The dust bag of an emptying dock sits in a box with a hinged lid. The joint between box and lid must be airtight.

- The box's mouth, the datum, is 232 × 136 mm with 12 mm corners. A flat rim 10 mm wide surrounds it.
- The closed lid's flat inner face is 2.0 mm above the rim.
- Ribs on the lid dip into the mouth, so nothing may overhang it.
- Behind the mouth, hinge blocks rise from the rim 5.3 mm from its edge.
- Two small pairs of magnets hold the lid shut until suction, up to 20 kPa, pulls it down. Each magnet is 6 mm across and 3 mm thick, and a pair closes to 0.2 mm. They lie 184 mm from the hinge's axis, and the mouth's middle lies 101 mm from it.
- The owner opens the lid only to change bags; fine dust is present.
- 60,000 a year.

Small magnets must close this joint, so the seal has to be soft and narrow. I use a ring of 3 mm foam that the lid squeezes to 2 mm. The foam must have closed cells, because open ones would let air through the band.

The band is 4 mm wide, from 1 to 5 mm outside the mouth. That keeps it clear of the lid's ribs and leaves 0.3 mm to the hinge blocks. The ring has about 2,900 mm² of area, so each kilopascal of foam stiffness costs 2.9 N of closing force. A band over the whole rim would cost more than twice as much. A neodymium pair of this size pulls about 6 N, so the two give 12 × 184 / 101 = 22 N at the ring's middle, and the foam may press back with about 7 kPa at most when it is 2 mm thick. Common closed-cell sponge is stiffer than that, so the ring needs an extra-soft EPDM grade, or the lid needs stronger magnets. Once the turbine runs, suction adds its own pull and tightens the joint.

The ring measures 242 × 146 mm outside, with corners that follow the mouth. It is die cut in one piece, so there is no butt joint to leak, and is glued to the rim.

The model, in build123d:

```python
"""Foam lid seal, not yet squeezed, with its underside on the rim at z = 0.

The origin lies outside the mouth, which spans x from -70 to 162 and y from 24 to 160."""

from build123d import *

FOAM = 3
CHAMBER = (-70, 162, 24, 160)


def plate(size, at=(0, 0), r=0, angle=0):
    """A rectangle about its middle, with round corners; a slot if the radius is half its width."""
    with BuildSketch() as sketch:
        with Locations(at):
            if 2 * r >= min(size):
                SlotOverall(max(size), min(size), rotation=angle + 90 * (size[1] > size[0]))
            elif r:
                RectangleRounded(*size, r, rotation=angle)
            else:
                Rectangle(*size, rotation=angle)
    return sketch.sketch


def rect(x0, x1, y0, y1, r=0, grow=0):
    return plate((abs(x1 - x0) + 2 * grow, abs(y1 - y0) + 2 * grow), ((x0 + x1) / 2, (y0 + y1) / 2), r)


def chamber_outline(grow=0):
    return rect(*CHAMBER, 12 + grow, grow)


def lid_seal_outline():
    return chamber_outline(5) - chamber_outline(1)


sketch = lid_seal_outline()
thick = FOAM

with BuildPart() as part:
    extrude(sketch, thick, dir=(0, 0, 1))

result = part.part
```
